This is the end of a robot arm, where customers bolt on their tools. Its outer face is z = 0, positive toward the arm, and angles count from the tool's dowel.

The face follows ISO 9409-1-50-4-M6: spigot Ø63 and 7 high, recess Ø31.5 H7 and 6 deep, four M6 on Ø50 at 45°, and a 6 mm dowel on Ø50 at 0°. At z = 30.5 it meets the arm's Ø76 end ring, which has a Ø46 bore up to z = 35.5, a Ø54 spigot, 1.5 high, and twelve M2.5 countersunk screws on Ø61, the first at 15°, reaching 5 mm in.

Inside sits a round circuit board of Ø51 on two 6 mm standoffs, with M3 studs 6 long on Ø41 at 90° and 270°. It needs 20 mm of height with its wires, which loop up into the ring's bore. An M8 × 1 socket for the tool's cable points out at 0°, z = 22.

The tool and its load weigh 10 kg together; peak torque is 36 N m. IP54. 1,000 a year.

Tools repeat only as well as spigot, face and recess agree, so these three are turned in one chucking, from 6061-T6 bar. Anodising protects the piece, with the close bores plugged.

Behind the Ø62.98 spigot the body is Ø76, flush with the arm's ring. A Ø54 pocket, 16.5 deep, holds the board and centres the ring's spigot. It leaves an 11 mm wall, enough for the M2.5 threads and for the M8 socket across it. The ring's spigot leaves 15 mm over the floor at the board's rim; the wires have 21.5 mm, up through the ring's bore.

The floor lies at z = 14, 8 mm above the recess. It is closed, so water at the tool cannot reach the board through the face. For the same reason the M6 threads are blind: 10 mm of thread, with the drill's point ending 1 mm short of the pocket. The dowel hole is 7 deep. The standoffs' threads go 7 mm into the floor beside the recess, where it is 14 thick.

Two more ways in are closed with sealant, as IP54 would be missed without it. The joint with the ring is metal on metal, so the ring's face is bedded in flange sealant, laid as a closed bead outside the screws, where it keeps off the board. The socket's Ø10 collar finds no flat to seal on, and stands 0.3 mm off the round body at its sides, so the socket is screwed in with thread sealant. Both sealants are kinds that cure on anodised aluminium, which plain anaerobic ones do poorly; the flange sealant is a neutral-curing silicone, which spares the board's copper.

CAD program (FreeCAD, mm):

```python
"""Tool flange."""

import math
import FreeCAD as App
import Part
from FreeCAD import Vector

FLANGE_OFFSET = 94
EDGE = 0.5  # lead-in chamfer
PITCH = {2.5: 0.45, 3: 0.5, 6: 1}
SUNK = 2.5
SUNK_LENGTH = 10


def slope(length, angle):
    return length * math.tan(math.radians(angle))


neck = 76  # outside of its output end and of its port
front = 47.5  # origin to the front edge
thick, circle, places = 5, 61, 12  # flange thickness, screw circle, places on it
gap = 5  # behind the flange, for the washer and a standard open-end spanner: 5 thick for M5, else 4
skirt = 4.5  # how far the housing's front edge reaches over the nose ring
seam = 2 * gap + 0.5 - skirt  # from the front edge to the next rim

TOOL_RING = 10
TOOL_POCKET = 54
TOOL_FLOOR = 14
TOOL_LENGTH = FLANGE_OFFSET - front - seam - TOOL_RING
ISO_SPIGOT, ISO_SPIGOT_HEIGHT, ISO_RECESS, ISO_RECESS_DEPTH, ISO_CIRCLE, ISO_SCREW = 63, 7, 31.5, 6, 50, 6  # ISO 9409-1-50-4-M6
TOOL_SOCKET, TOOL_SOCKET_HEIGHT = 8, 22  # M8 x 1, eight pins
TOOL_BOARD_CIRCLE = 41
STUD = 6  # male end of a standoff


def around(diameter, count, z=0, start=0, down=False):
    """Places on a circle; their z points out of the material."""
    flip = App.Rotation(Vector(1, 0, 0), 180 if down else 0)
    spot = App.Placement(Vector(diameter / 2, 0, z), flip)
    return [App.Placement(Vector(0, 0, 0), App.Rotation(Vector(0, 0, 1), start + k * 360 / count)) * spot
            for k in range(count)]


def revolved(points):
    """A round piece from its closed half section (r, z)."""
    corners = [Vector(r, 0, z) for r, z in points]
    face = Part.Face(Part.makePolygon(corners + corners[:1]))
    return face.revolve(Vector(0, 0, 0), Vector(0, 0, 1), 360)


def drill(at, d, depth, core, drilled):
    """Cutters for like blind holes: d to depth, then the core drill with its point."""
    cutter = revolved([(0, -drilled - slope(core / 2, 20)), (core / 2, -drilled), (core / 2, -depth),
                       (d / 2, -depth), (d / 2, 0), (0, 0)])
    return [cutter.transformed(place.toMatrix()) for place in at]


def tapped(at, thread, grip):
    """Blind threads for screws that enter by grip."""
    pitch = PITCH[thread]
    depth = grip + 2 * pitch
    return drill(at, thread, depth, thread - pitch, depth + 2 * pitch)


def tool_flange_outline():
    """The end ring is bedded on the rim in flange sealant, outside its screws"""
    spigot = (ISO_SPIGOT - 0.02) / 2
    outside = neck / 2
    recess = ISO_RECESS / 2
    pocket = TOOL_POCKET / 2
    return [
        (spigot - EDGE, 0), (spigot, EDGE),
        (spigot, ISO_SPIGOT_HEIGHT),
        (outside - 2, ISO_SPIGOT_HEIGHT), (outside, ISO_SPIGOT_HEIGHT + 2),
        (outside, TOOL_LENGTH - 0.3), (outside - 0.3, TOOL_LENGTH),
        (pocket + EDGE, TOOL_LENGTH), (pocket, TOOL_LENGTH - EDGE),
        (pocket, TOOL_FLOOR), (0, TOOL_FLOOR),
        (0, ISO_RECESS_DEPTH), (recess, ISO_RECESS_DEPTH),
        (recess, EDGE), (recess + EDGE, 0),
    ]


def tool_flange_holes():
    holes = tapped(around(ISO_CIRCLE, 4, 0, 45, down=True), ISO_SCREW, 8)
    # reamed for the dowel pin
    holes += drill(around(ISO_CIRCLE, 1, 0, down=True), ISO_SCREW, 7, ISO_SCREW - 0.2, 8)
    holes += tapped(around(circle, places, TOOL_LENGTH, 180 / places), SUNK, SUNK_LENGTH - TOOL_RING + thick)
    holes += tapped(around(TOOL_BOARD_CIRCLE, 2, TOOL_FLOOR, 90), 3, STUD)
    # sealed in its thread, as its collar has no flat
    holes.append(Part.makeCylinder(TOOL_SOCKET / 2, (neck - TOOL_POCKET) / 2 + 5,
                                   Vector(TOOL_POCKET / 2 - 2.5, 0, TOOL_SOCKET_HEIGHT), Vector(1, 0, 0)))
    return holes


flange = revolved(tool_flange_outline())
flange = flange.cut(tool_flange_holes())

result = flange
Part.show(result)
```
